- Goes under a small aluminium block beside a soldering iron, and takes the heads of the two screws that pull the block up against its carrier.
- Datum: the axis of a 5 mm rod that passes down through the block.
- Block underside: 22 x 22, from -10 to +12 across and -16 to +6 front to back.
- Screws: M3 x 25, at (-6, -11) and (8, -11). They pass 16 of block and enter a thread 7 deep.
- An arm on the rod, set by hand, has its top 8 below the block and reaches from -8 to +6 front to back. It should keep some room to move up.
- About 220 °C at the hottest setting (estimate), with solder splashes from below.
- 150 a year.

A flat piece with three holes is a laser job, here in 4 mm 5052 sheet with no bends.

Thickness is bounded from two sides. The M3 x 25 screws pass 16 of block, so 4 of plate leaves 5 of thread in the carrier; a plate of 6 would leave only 3. Below, the arm's top is 8 from the block, and 4 remain for setting it higher. The screw heads hang 3 into that room. They end at -8.25 and the arm begins at -8, so it passes behind them by only 0.25, and only while it stands square: turned by about 2°, it meets a head after 1.

The screw heads bear on the plate and not on the block, and the plate spreads their force over the block's underside. The screw holes are 3.4. The rod's hole is 5.5, wide enough that the plate never guides the rod: the block does that, and a second tight hole would only bind.

The outline is 28 x 24 with 3 mm corners. It stands 1 to 4 beyond the block all round.

The model, in CadQuery:

```python
"""Angle plate. The rod's axis stands at x = -33, y = 0, and the block's underside at z = 54."""

import cadquery as cq

CLEAR = {3: 3.4, 4: 4.5, 5: 5.5, 6: 6.6, 8: 9}
ANGLE_BLOCK_Z = 54
ANGLE_PLATE_T = 4
ANGLE_SCREWS = [(-39, -11), (-25, -11)]
ROD_X = -33

plate = (
    cq.Workplane("XY", origin=(-33, -5, ANGLE_BLOCK_Z - ANGLE_PLATE_T))
    .rect(28, 24)
    .extrude(ANGLE_PLATE_T)
    .edges("|Z")
    .fillet(3)
)

rod_hole = (
    cq.Workplane("XY", origin=(0, 0, ANGLE_BLOCK_Z))
    .pushPoints([(ROD_X, 0)])
    .circle(5.5 / 2)
    .extrude(-ANGLE_PLATE_T)
)
screw_holes = (
    cq.Workplane("XY", origin=(0, 0, ANGLE_BLOCK_Z))
    .pushPoints(ANGLE_SCREWS)
    .circle(CLEAR[3] / 2)
    .extrude(-ANGLE_PLATE_T)
)

result = plate.cut(rod_hole).cut(screw_holes)
```
